A pinion drives the toothed ring of a robot's turntable, and hands must be kept out of the mesh. Take the pinion's axis on top of the lift's frame as datum. Its tips have a radius of 40.5 and reach 29 up; a 24 mm washer on it reaches 32. The ring's axis is 262.5 behind, and its tips have a radius of 228. A pan round the ring reaches a radius of about 231.7, but is cut away within 44.5 of the pinion's axis. The loaded turntable passes 34 above the frame and may sag 0.4. M4 threads lie 51 to each side. The lift sits in a body opening whose nose narrows from 169 to each side, 112.5 behind the datum, to 39 to each side, 49.5 ahead. The frame ends 37 ahead; from its edge an apron, level with its top, reaches to 3.9 inside the opening and closes the space below. When the lift is down, no finger may get under that nose's edge either. 500 a year, indoors, near grease.

Two gaps need closing, so one piece does both: a hood over the pinion, with wings that fill the nose of the opening. The hood's inner radius is 42, 1.5 off the teeth, and it is cut open toward the ring at radius 230. The wings reach 118 to each side and stay 3.9 inside the opening.

Height is tight. The top lies at 32.5, which leaves 1.5 under the turntable and 1.1 when that sags. The washer would hit a closed roof, so it turns in a 26 mm hole and fills it.

Walls are 2 mm and the wings are hollow. The 3 mm screw feet lie at the bottom of these hollows, under the roof, where a mould's core couldn't be drawn. Powder-printed PA12 makes that shape without a tool and stands grease. The key reaches each M4 screw through a 9 mm hole in the roof.

The model, in build123d:

```python
"""Pinion guard. A hood over the pinion, open toward the ring; it stands on the lift frame. Its hollow wings fill the nose of the body's
opening, flush with the apron, so that no finger gets under the opening's edge while the lift is down."""

import math
from build123d import *

OPENING_R, OPENING_NOSE = 235, [(150, 169), (312, 39)]  # the lift rises through it
PLATE_TOP = 250
MAT_T = 2
PLATE_FIELD_T = 16
FRAME_Z = 186
FRAME_T = 12
FRAME_TOP = FRAME_Z + FRAME_T
MODULE = 3
RING_TEETH = 150
PINION_TEETH = 25
PINION_X = MODULE * (RING_TEETH + PINION_TEETH) / 2
PINION_WASHER = (5.5, 24, 3)
FIELD_Z = PLATE_TOP - MAT_T - PLATE_FIELD_T
GUARD_T, GUARD_SCREWS, GUARD_TOP = 2, [(0, 51), (0, -51)], FIELD_Z - 2
GUARD_WING_Y, GUARD_KEY_HOLE_D = 118, 9
PAN_T = 1.5
PAN_R = 229.6
EAR_T = 3


def both(points):
    """Points of the left half, then their mirror images in return."""
    return [*points, *[(x, -y) for x, y in reversed(points)]]


def holes(places, d):
    """Round holes in the sketch that is open."""
    with Locations(*places):
        Circle(d / 2, mode=Mode.SUBTRACT)


UP = (Align.CENTER, Align.CENTER, Align.MIN)


def lift_opening(inset=0.0):
    with BuildSketch() as nose:
        Polygon(*both(OPENING_NOSE)[::-1], align=None)
        fillet([v for v in nose.vertices() if v.X > OPENING_R], 20)
        if inset:
            offset(amount=-inset)
    with BuildSketch() as opening:
        Circle(OPENING_R - inset)
        add(nose.sketch)
        if inset:
            fillet([v for v in opening.vertices() if abs(math.hypot(v.X, v.Y) - OPENING_R + inset) < 0.01 and v.X > 0], 20 + inset)
    return opening.sketch


GUARD_R = MODULE * (PINION_TEETH + 2) / 2 + 1.5 + GUARD_T

inside, high = GUARD_R - GUARD_T, GUARD_TOP + 0.5 - FRAME_TOP
with BuildSketch() as wings:
    add(Pos(-PINION_X, 0) * lift_opening(OPENING_R - PAN_R - PAN_T))
    Rectangle(2 * PINION_X, 2 * GUARD_WING_Y, mode=Mode.INTERSECT)
    with Locations((-PINION_X, 0)):
        Circle(PAN_R + PAN_T + 1, mode=Mode.SUBTRACT)
with BuildPart() as part:
    extrude(wings.sketch, high, dir=(0, 0, 1))
    with BuildSketch():
        add(wings.sketch)
        offset(amount=-GUARD_T)
    extrude(amount=high - GUARD_T, dir=(0, 0, 1), mode=Mode.SUBTRACT)
    with Locations(*GUARD_SCREWS):
        Hole(GUARD_KEY_HOLE_D / 2)
    with BuildSketch():
        SlotCenterToCenter(math.dist(*GUARD_SCREWS), 14, rotation=90)
        holes(GUARD_SCREWS, 4.5)
    extrude(amount=EAR_T)
    Cylinder(GUARD_R, high, align=UP)
    Cylinder(inside, high - GUARD_T, align=UP, mode=Mode.SUBTRACT)
    Hole(PINION_WASHER[1] / 2 + 1)  # the pinion's washer fills it
    with Locations((-PINION_X, 0)):
        Cylinder(MODULE * (RING_TEETH + 2) / 2 + 2, high, align=UP, mode=Mode.SUBTRACT)

result = part.part
```
